Twelve wound teeth of a motor stator need an outer ring that closes their magnetic circuit and holds them in the housing. The ring is built up in 110 layers to 55 mm, so 30,000 motors take 3.3 million pieces a year.

From the motor's axis: the teeth are 6 mm wide, every 30°, and end in flats at 34.02 mm. The coils' bobbins end in flats at 33.25 mm beside them. The ring is pushed over all twelve along the axis. Outside is an aluminium housing bored to 75 mm, which can be heated for assembly. A 3 mm pin in the housing reaches in to 36.2 mm from the axis, at one tooth, and guides the stack.

Each tooth's flux splits both ways into the ring and alternates at up to 417 Hz. The torque reaction is 7.16 N m, with the motor up to 80 K above room temperature.

At 417 Hz solid iron would overheat, so each layer is a 0.5 mm sheet of M400-50A, stamped in a progressive die from strip coated with bonding varnish.

The inside is a twelve-sided hole with flats at 33.3 mm, just clear of the bobbins. Each flat has a pocket 6.04 mm wide with its floor at 34 mm, so opposite teeth are gripped with 0.04 mm of press and can't slip sideways. Half a tooth's flux needs 3 mm of iron, and the thinnest place between teeth, at the corners of the hole, has 3.07.

The outside is 75.09 mm, for a shrink fit. At 80 K the housing outgrows the steel by 0.07 mm, which leaves little grip, so the pin must also take torque. Its notch is 3.2 mm wide with the floor at 36.1. It lies behind the middle of a tooth, where the flux parts and the iron is needed least.

The model, in build123d:

```python
"""Yoke lamination."""

from build123d import *

STATOR_D = 75
SHEET = 0.5
STATOR_SHRINK = 0.09
TOOTH_PLAY = 0.04
PIN_NOTCH_W, PIN_NOTCH_FLOOR = 3.2, 36.1  # for the pin that guides the stack in and holds it when the housing is hot
TEETH = 12
HALF_PITCH = 180 / TEETH
TOOTH_W = 6
YOKE_R = 33.3
TOOTH_END = 34


def tooth_polygon(r):
    """A flat across each tooth."""
    with BuildSketch() as flats:
        RegularPolygon(r, TEETH, major_radius=False, rotation=HALF_PITCH)
    return flats.sketch


with BuildPart() as lamination:
    with BuildSketch():
        Circle((STATOR_D + STATOR_SHRINK) / 2)
        add(tooth_polygon(YOKE_R), mode=Mode.SUBTRACT)
        with PolarLocations(TOOTH_END, TEETH):
            Rectangle(TOOTH_W, TOOTH_W + TOOTH_PLAY, align=(Align.MAX, Align.CENTER), mode=Mode.SUBTRACT)
        with Locations((0, PIN_NOTCH_FLOOR)):
            Rectangle(PIN_NOTCH_W, PIN_NOTCH_W, align=(Align.CENTER, Align.MIN), mode=Mode.SUBTRACT)
    extrude(amount=SHEET)

result = lamination.part
```
